- Protects one of three link tabs on the upper edge of an accelerator card until a bridge is fitted. 300,000 a year.
- Tab: circuit board 1.57 mm thick and 47 mm wide. Two 2.4 mm holes lie 40 mm apart, 5 mm below its top edge.
- Opening in the card's case: 48.8 mm wide, from 6.6 mm below the tab's top edge to the case's top, which slopes from 2.2 mm above that edge in front to 2.0 mm at the back. Across the board it runs from 2.57 mm behind the back to 3 mm in front of the component face.
- It may not stand out of the case, at the top or at the back.
- It comes off upward by hand with less than 30 N, without tools, and stays on in transport.
- Flame-retardant, as it sits inside a server.

It should snap on and pull off, so it needs springs, and moulded plastic gives them for nothing. PC-ABS V0 is tough enough and meets the fire demand.

The body is an angle: a cap over the tab and a wall behind it, both about 1.2 mm thick. At 48.4 mm wide it has at least 0.2 mm of play each side, and at the back the cap ends 0.44 mm below the case's sloping top. Two ribs on the wall bear on the board's back.

In front, two arms of 3.6 × 0.8 mm hang from the cap, each with a conical barb that enters a hole by 0.6 mm, or 0.5 mm with the play taken up. Bending an arm 0.6 mm over its 5.3 mm takes about 4.4 N. On the 45° flank with friction of 0.3 that becomes 8.2 N of pull, so 16.5 N for the pair. A flush cap and wall would give fingers nothing to hold for that pull. So the wall's back has a recess for fingernails right under the cap, 28 mm wide, 1.3 mm deep and open at the bottom, with a 0.8 mm floor that keeps the tab covered.

Nails lift about 3 mm behind the barbs, which would tip the cap forward and press the barbs deeper into their holes. So the recess's floor runs on as a 0.7 mm tongue into the 1.07 mm between the case's back wall and the board, and holds the cover upright. Ribs and tongue are then pressed with about 22 N in all, and their friction adds 6.5 N. That makes the pull about 23 N, below 30 N; arms 0.95 mm thick would make it about 38 N. Removal must still be tested. The board's designer is asked to keep its back free of parts down to 8.5 mm below the tab's top edge, for the tongue.

The barbs are also loose in their holes: the cover can rise 0.3 mm and shift 0.1 mm backward. With its top 2.15 mm above the tab's edge and a flush back, it would then stand out of the case by 0.46 mm at the top and by 0.1 mm at the back. So the cap's top is only 1.55 mm above the tab's edge, and the wall's back is 0.3 mm inside the case's. With the play taken up, 0.14 mm and 0.2 mm are left.

Gaps in the wall behind the arms let pins of the mould form the barbs, so no slide is needed.

The part in OpenSCAD (millimetres):

```openscad
/*
Link cover.

The origin is at CAP_TOP in the middle of the cover's width, 2.15 mm above the tab's top edge and 2.57 mm behind the board's back.
The cap's top lies CAP_SINK below it, and the wall's back WALL_SINK in front of it.
Y points up and Z toward the board's component face.
Y1, LINK_Y, CATCH_Y and CAP_TOP are heights on the card, where the tab's top edge is at 124.01; BACK_Z and LINK_Z count from the component face.
*/

$fn = 96;
eps = 0.01;

BOARD_T = 1.57;
CARD_H = 111.15;
EDGE_Y = 15.16;
Y1 = EDGE_Y + CARD_H;
BACK_Z = -BOARD_T - 2.57;
LINK_W = 48.8;
LINK_Y = 117.4;
LINK_Z = 3;
CAP_WALL = 1.2;
CAP_PLAY = 0.4;
CAP_TOP = Y1 - 0.15;
CATCH_PITCH = 40;
CATCH_Y = 119;
CATCH_D = 2.4;
ARM_W = 3.6;
ARM_T = 0.8;
BARB_H = 0.7;

// they keep the cover inside the case when its play is taken up
CAP_SINK = 0.6;
WALL_SINK = 0.3;

// the recess for fingernails and the tongue below it
GRIP_W = 28;
GRIP_D = 1.3;
GRIP_FLOOR = 0.8;
TONGUE_L = 2;

// A block that has these corners at z0 and narrows toward z1 (a negative draft widens it).
module drafted(x0, y0, x1, y1, z0, z1, draft) {
    size = [x1 - x0, y1 - y0];
    h = abs(z1 - z0);
    g = h * tan(draft);
    translate([(x0 + x1) / 2, (y0 + y1) / 2, z0])
        mirror([0, 0, z1 < z0 ? 1 : 0])
            linear_extrude(height = h, scale = [1 - 2 * g / size[0], 1 - 2 * g / size[1]])
                square(size, center = true);
}

ARM_Z = 0.1 - BACK_Z;
ARM_END = CATCH_Y - CAP_TOP - 1.3;

w = LINK_W / 2 - CAP_PLAY + 0.2;
low = LINK_Y + CAP_PLAY - CAP_TOP;

corner_r = 0.8;
cover_h = LINK_Z - BACK_Z - CAP_PLAY - WALL_SINK;

grip = GRIP_W / 2;
grip_z = WALL_SINK + GRIP_D;

module shell() {
    difference() {
        hull()
            for (x = [-w + corner_r, w - corner_r], y = [low + corner_r, -CAP_SINK - corner_r])
                translate([x, y, WALL_SINK])
                    cylinder(h = cover_h, r1 = corner_r, r2 = corner_r - cover_h * tan(1));
        drafted(-w - 1, low - 1, w + 1, -CAP_SINK - CAP_WALL - 0.1, WALL_SINK + CAP_WALL, LINK_Z - BACK_Z, -1);
    }
}

module barb() {
    r = CATCH_D / 2 - 0.1;
    translate([0, CATCH_Y - CAP_TOP, ARM_Z - BARB_H])
        cylinder(h = BARB_H + eps, r1 = r - BARB_H, r2 = r + eps);
}

union() {
    difference() {
        union() {
            shell();

            for (x = [-CATCH_PITCH / 2 + ARM_W, CATCH_PITCH / 2 - ARM_W]) // ribs bear on the board's back
                drafted(x - 0.5, low + 0.5, x + 0.5, -1, CAP_WALL, -BACK_Z - BOARD_T - 0.1, 1);

            drafted(-grip - 1, low + 0.5, grip + 1, -1, CAP_WALL, grip_z + GRIP_FLOOR, 1);
        }

        // The recess for fingernails under the cap; its floor runs on as a tongue between the case's back wall and the board.
        drafted(-grip, low - 1, grip, -CAP_SINK - CAP_WALL, grip_z, 0, -1);

        // The gaps in a link cover's back through which the mould forms the two barbs.
        for (x = [-CATCH_PITCH / 2, CATCH_PITCH / 2])
            drafted(x - ARM_W / 2 - 0.2, ARM_END - 2, x + ARM_W / 2 + 0.2, -CAP_SINK - CAP_WALL, ARM_Z, 0, -3);
    }

    // the tongue
    drafted(-grip + 0.5, low - TONGUE_L, grip - 0.5, low + 1.5, grip_z + 0.05, grip_z + GRIP_FLOOR - 0.05, 1);

    for (x = [-CATCH_PITCH / 2, CATCH_PITCH / 2]) { // sprung arms with a barb each
        drafted(x - ARM_W / 2, ARM_END, x + ARM_W / 2, -0.8, ARM_Z, ARM_Z + ARM_T, 1);
        translate([x, 0, 0])
            barb();
    }
}
```
